The reel of a pipe crawler reports how much cable is out, in steps of 1 mm, from an encoder with 100 pulses a turn; this wheel drives it, and 300 are needed a year. A wet 7 mm cable with a plastic sheath is pressed on the wheel's rim with 15 N. The encoder's plain 4 mm shaft crosses above the cable and ends 4 mm past the cable's centre plane, its mounting wall stands 13 mm from that plane on the other side, and neighbouring rollers leave 19 mm of radius round the shaft.

One pulse a millimetre means 100 mm a turn, so the radius follows: 15.9 mm gives 99.9 mm, an error of 0.1%, and fits inside the 19 mm.

The rim is 8 mm wide, a little more than the cable, and knurled so that a wet sheath doesn't slide on it. Bore, rim and knurl are made in one chucking, which keeps the rim true to the shaft. I use 6061: the load is only 15 N, and a light wheel follows the cable when it starts and stops.

A hub 12 mm across reaches towards the mounting wall and stops 1 mm short of it. It carries an M3 set screw 8 mm from the cable's plane, clear of the rim, so a key gets to it from the side. The bore is 4.03 mm, to slide on by hand.

The part in build123d (millimetres):

```python
"""Measuring wheel. Knurled on its rim."""

from build123d import *

X, Y, Z = Vector(1, 0, 0), Vector(0, 1, 0), Vector(0, 0, 1)
BASE = (Align.CENTER, Align.CENTER, Align.MIN)
SLIP = 0.015
WEB_Y = 13
METER_R, METER_HUB, METER_SCREW = 15.9, 6, 8  # the measuring wheel rolls 100 mm a turn


def place(at, way=Z, x=None):
    """The frame at a point whose z points along way."""
    way = Vector(way)
    return Location(Plane(Vector(at), x if x is not None else (Y if abs(way.normalized().X) > 0.9 else X), way))


def outline(points, plane=Plane.XZ):
    """A closed sketch; a third number rounds that corner."""
    with BuildSketch(plane) as sketch:
        with BuildLine():
            Polyline(*[p[:2] for p in points], close=True)
        make_face()
        for p in points:
            if len(p) > 2:
                fillet(sketch.vertices().sort_by_distance((p[0], p[1], 0))[0], p[2])
    return sketch.sketch


def bore(at, way, d, deep, lead_in=0.0):
    """A flat-bottomed or through hole."""
    with Locations(place(at, way)):
        Cylinder(d / 2, deep, align=BASE, mode=Mode.SUBTRACT)
        if lead_in:
            Cone(d / 2 + lead_in, d / 2, lead_in, align=BASE, mode=Mode.SUBTRACT)


with BuildPart() as wheel:
    revolve(outline([(2 + SLIP, -4), (METER_R - 0.5, -4), (METER_R, -3.5), (METER_R, 3.5), (METER_R - 0.5, 4), (METER_HUB, 4), (METER_HUB, WEB_Y - 1), (2 + SLIP, WEB_Y - 1)]), Axis.Z)
    bore((0, 0, METER_SCREW), X, 3, METER_HUB)

result = wheel.part
```
